A toothed belt links two lead screws behind a scanner's wall, and its tensioning wheel needs a carrier. The carrier lies on the back of a 6 mm plate. Heights are from the basin's underside.

The plate has two M4 threads, one above the other, at 69.5 and 79.5 mm. The wheel turns on a 12 mm long sleeve with a 4 mm bore. Its axis stands 100.6 mm high, straight above the threads, and must adjust by 4 mm up and down. The belt's middle runs 15 mm behind the plate. Its lower run passes at 62 to 63 mm, starting 10.5 mm behind the plate, and must not touch anything.

With 50 N in the belt, the wheel is pulled down with about 27 N. The place is dry, and nothing in it may be magnetic. Build quantity: 40 a year.

The sleeve is 12 mm long and the belt's middle is 15 mm from the plate, so the arm must be 15 - 6 = 9 mm thick. It is then its own spacer.

One slot, 4.5 mm wide, runs over both M4 screws. Its end centres are 18 mm apart: 10 mm for the screws and 8 mm of travel. Two screws in one slot also keep the arm upright while it slides. Their heads sit between the belt's two runs.

The arm is 12 mm wide, which leaves 3.75 mm beside the slot. The wheel's pull acts 10.5 mm off the arm's mid-plane, and 27 × 10.5 / 101 gives 3 MPa there. An M4 thread above the slot holds the wheel's screw. It is milled from aluminium 6061-T6, which is not magnetic.

The part in build123d (millimetres):

```python
"""Idler arm, drawn lying flat: y is the height over the basin's underside, and z runs from the wheel's side to the plate. Slides up, along y, to tension the belt."""

from build123d import *

UP = (0, 0, 1)
CLEAR = {2: 2.4, 2.5: 2.9, 3: 3.4, 4: 4.5, 5: 5.5}
IDLER_Z = 100.6
IDLER_ARM, IDLER_ARM_Z, IDLER_SCREWS, IDLER_TRAVEL = (12, 9), (59, 107), (69.5, 79.5), 8


def into(points, way, sink=0):
    """A place at each point, sunk along way, whose -z points along way."""
    return [Plane(Vector(p) + Vector(way) * sink, z_dir=-Vector(way)).location for p in points]


HANGING = (Align.CENTER, Align.CENTER, Align.MAX)


def drilled(points, way, d, depth):
    with Locations(*into(points, way)):
        Cylinder(d / 2, depth, align=HANGING, mode=Mode.SUBTRACT)


IDLER_SLOT = IDLER_SCREWS[1] - IDLER_SCREWS[0] + IDLER_TRAVEL

with BuildPart() as arm:
    with BuildSketch():
        with Locations((0, sum(IDLER_ARM_Z) / 2)):
            RectangleRounded(IDLER_ARM[0], IDLER_ARM_Z[1] - IDLER_ARM_Z[0], 2)
        with Locations((0, sum(IDLER_SCREWS) / 2)):
            SlotCenterToCenter(IDLER_SLOT, CLEAR[4], rotation=90, mode=Mode.SUBTRACT)
    extrude(amount=IDLER_ARM[1])
    drilled([(0, IDLER_Z, 0)], UP, 4, IDLER_ARM[1])

result = arm.part
```
